An unmanned aeroplane that cruises at 9 m/s measures its airspeed at the front end of a carbon probe, 8 mm outside and 6 mm inside, and this piece closes that end and catches the oncoming air. Behind it, inside the probe, it feeds a silicone hose of 2.5 mm bore and 4 mm outside, which must be airtight because the pressure to be read is only about 50 Pa. It flies in dry air down to −25 °C, may stand up to 25 mm ahead of the probe's end, and two are needed a year.

Everything lies on one axis, so I turn it from 6061-T6 bar and drill the 2 mm bore from both ends. It is anodised, because bare aluminium would corrode against the carbon probe.

The head is 18 mm long and 8 mm across, flush with the probe. Its last 8 mm curve in to a 4.2 mm tip, which leaves a 1.1 mm lip round the hole, thick enough to survive handling. A 5.8 mm shank goes 10 mm into the probe, with 0.1 mm all round for adhesive, and the step behind the head sets the depth.

Behind the shank is a nipple 3.2 mm across and 5 mm long. It stretches the 2.5 mm hose by 0.7 mm, which seals at such a small pressure without a clip. The stretched hose still fits the 6 mm bore. It must be pushed on and threaded down the probe before the head is bonded, since the joint can't be reached afterwards.

The model, in CadQuery:

```python
"""Pitot head. The hose is pushed over its nipple and threaded down the probe before it is bonded."""

import cadquery as cq

FIT = 0.2
PROBE = (8, 6)  # diameter, bore
PITOT_LENGTH = 18
PITOT_SHANK, PITOT_BORE, PITOT_NOSE = 10, 2, (4.2, 8, 18)  # the nose: its tip across, its length, its radius
NIPPLE = (3.2, 5)

shank, r, bore, (tip, taper, radius) = (PROBE[1] - FIT) / 2, PROBE[0] / 2, PITOT_BORE / 2, PITOT_NOSE
nipple, end = NIPPLE[0] / 2, -PITOT_SHANK - NIPPLE[1]

result = (
    cq.Workplane("XZ")
    .moveTo(bore, end)
    .lineTo(nipple - 0.3, end)
    .lineTo(nipple, end + 0.3)
    .lineTo(nipple, -PITOT_SHANK)
    .lineTo(shank - 0.4, -PITOT_SHANK)
    .lineTo(shank, 0.4 - PITOT_SHANK)
    .lineTo(shank, 0)
    .lineTo(r, 0)
    .lineTo(r, PITOT_LENGTH - taper)
    .radiusArc((tip / 2, PITOT_LENGTH), -radius)
    .lineTo(bore, PITOT_LENGTH)
    .close()
    .revolve(360, (0, 0, 0), (0, 1, 0))
)
```
